This is the long side of a table and wall picture frame measuring 165 x 216 mm outside. Two are used in each frame, so 100,000 a year. Distances are from its outer side and its rear face.

- It is 216 mm long outside and meets the 165 mm members at 45 degrees at both ends.
- It holds a glass pane, picture and packing, 5.5 mm thick together. Their edge lies 31.7 mm from the outer side. They go in from behind.
- No more than 7 mm of the picture may be hidden, even if it slides sideways.
- A flat back board lies on the rear face. Its opening starts 31 mm from the outer side.
- Staples enter 6.5 mm from the outer side and go 7 mm deep. Together they carry a 13 N hanging pull.
- Depth up to 22 mm; mass up to 60 g.
- Pale grey, natural look; dry rooms.

Pine with a grey wash gives the look and holds staples. The rail has about 97 cm³ of wood, so it weighs 48 g at 0.5 g/cm³; MDF at 0.75 would weigh 73 g and miss the limit.

It is moulded in long lengths, with the grain along the rail, and then mitre-sawn at 45 degrees. The same section can serve the shorter members.

The rear face is 31 mm wide, level with the opening in the board, so the stack drops straight in. The rebate is 5.5 mm deep. Its wall stands 0.7 mm clear of the pane. The lip projects 6 mm, which is also the most it can hide if the picture slides against the wall.

The front slopes from a 6 mm land at full depth, 19 mm, to a lip 4 mm thick at its edge and nearly 6 mm at its root. That takes weight off the inner side and leaves nearly full depth where the staples go in. The two outer long edges have 0.5 mm chamfers.

The part in CadQuery (millimetres):

```python
"""Long rail."""

import cadquery as cq

FRAME_H = 216
RAIL_DEPTH = 19
RAIL_EASE = 0.5
BORDER, REBATE_DEPTH = 31, 5.5  # leaves a rebate of 103 x 154 for the 4 x 6 in print and pane
LIP_W, LIP_T, FRONT_LAND = 6, 4, 6  # the front slopes from an outer land down to the lip
length = FRAME_H

width = BORDER + LIP_W
profile = [
    (RAIL_EASE, 0),
    (0, -RAIL_EASE),
    (0, -RAIL_DEPTH + RAIL_EASE),
    (RAIL_EASE, -RAIL_DEPTH),
    (FRONT_LAND, -RAIL_DEPTH),
    (width, -REBATE_DEPTH - LIP_T),
    (width, -REBATE_DEPTH),
    (BORDER, -REBATE_DEPTH),
    (BORDER, 0),
]

# 45 degree mitres that meet the outer edge at the full length
mitres = (
    cq.Workplane("XY")
    .polyline([(-length / 2 - 1, -1), (length / 2 + 1, -1), (0, length / 2)])
    .close()
    .extrude(RAIL_DEPTH + 1, both=True)
)

# the bar is extruded overlong, then mitred to length
rail = (
    cq.Workplane("YZ")
    .polyline(profile)
    .close()
    .extrude(length, both=True)
    .intersect(mitres)
)

result = rail
```
